A tilting cradle carries a welding table. One end hangs on the drive; at the other end this trunnion lets it turn in a bearing and brings the cables in.

z runs outward along the tilt axis from the inner face of the cradle's end plate.

- End plate: 20 thick, bore 70 H7, six M8 threads on a 90 circle. The cradle is already hanging in its frame when the trunnion is fitted, and the gap outside the plate is only 31, so it must come from within the cradle.
- Self-aligning bearing 60 x 110 x 28, z 51 to 79, pushed on from outside and held both ways on the trunnion.
- Radial load: about 2 kN.
- Through the middle pass a welding cable about 17 across and a motor bundle of about 15, which twist by ±90 degrees.
- Room inside the cradle: 30 deep once the table's drive and welding contact are in. The trunnion is fitted before them, through the drive's opening in the cradle's top, and then has over 500 free along the axis.
- 300 a year.

Fitting from inside fixes the order of the diameters: the flange stays within the cradle, and everything beyond it gets smaller. Such a part is turned. C45 gives a bearing seat that can be ground.

The flange is 108 across and 12 thick. M8 x 30 screws then have 18 in the 20 mm plate. A shaft of 69.96 fills the plate's bore and runs on to a shoulder at z 51. The bearing sits on 60.01 and is held by a circlip in a groove at z 79, 57 across and 2.15 wide. Another 7 of shaft behind the bearing keeps the groove from breaking out.

The bore of 46 is set by the cables: side by side they need 32, and the rest lets them twist. Strength leaves plenty for it. At the plate's outer face 2 kN acts on a lever of 45, which is 90 N m, or 3 MPa in a 70/46 tube. Edges have 1 mm chamfers.

CAD program (CadQuery, mm):

```python
"""Idle trunnion."""

import cadquery as cq

SLIP = 0.04
BEARING_FIT = 0.01
CLEAR = {3: 3.4, 4: 4.5, 5: 5.5, 6: 6.6, 8: 9, 10: 11, 12: 13.5, 16: 18}
GAP_HALF = 335
WALL_T = 20
CRADLE_END = 304

IDLE_BEARING = (60, 110, 28)
IDLE_SHOULDER = GAP_HALF - CRADLE_END + WALL_T
CIRCLIP_D = 57
CIRCLIP_AT = IDLE_SHOULDER + IDLE_BEARING[2]
CIRCLIP_GROOVE, IDLE_END = (CIRCLIP_AT, CIRCLIP_AT + 2.15), CIRCLIP_AT + 7

# flange, spigot and bearing seat
trunnion = (
    cq.Workplane("XY", origin=(0, 0, -12))
    .circle(108 / 2)
    .extrude(12)
    .edges("%CIRCLE")
    .chamfer(1)
    .copyWorkplane(cq.Workplane("XY"))
    .circle((70 - SLIP) / 2)
    .extrude(IDLE_SHOULDER)
    .faces(">Z")
    .edges()
    .chamfer(1)
    .copyWorkplane(cq.Workplane("XY", origin=(0, 0, IDLE_SHOULDER)))
    .circle((IDLE_BEARING[0] + BEARING_FIT) / 2)
    .extrude(IDLE_END - IDLE_SHOULDER)
    .faces(">Z")
    .edges()
    .chamfer(1)
)

# bore, chamfered at both ends
trunnion = (
    trunnion.copyWorkplane(cq.Workplane("XY", origin=(0, 0, IDLE_END)))
    .hole(46)
    .edges(cq.selectors.RadiusNthSelector(0))
    .chamfer(1)
)

# bolt holes in the flange
trunnion = (
    trunnion.copyWorkplane(cq.Workplane("XY"))
    .polarArray(90 / 2, 0, 360, 6)
    .hole(CLEAR[8], 12)
)

circlip_groove = (
    cq.Workplane("XY", origin=(0, 0, CIRCLIP_GROOVE[0]))
    .circle(70 / 2)
    .circle(CIRCLIP_D / 2)
    .extrude(CIRCLIP_GROOVE[1] - CIRCLIP_GROOVE[0])
)

result = trunnion.cut(circlip_groove)
```
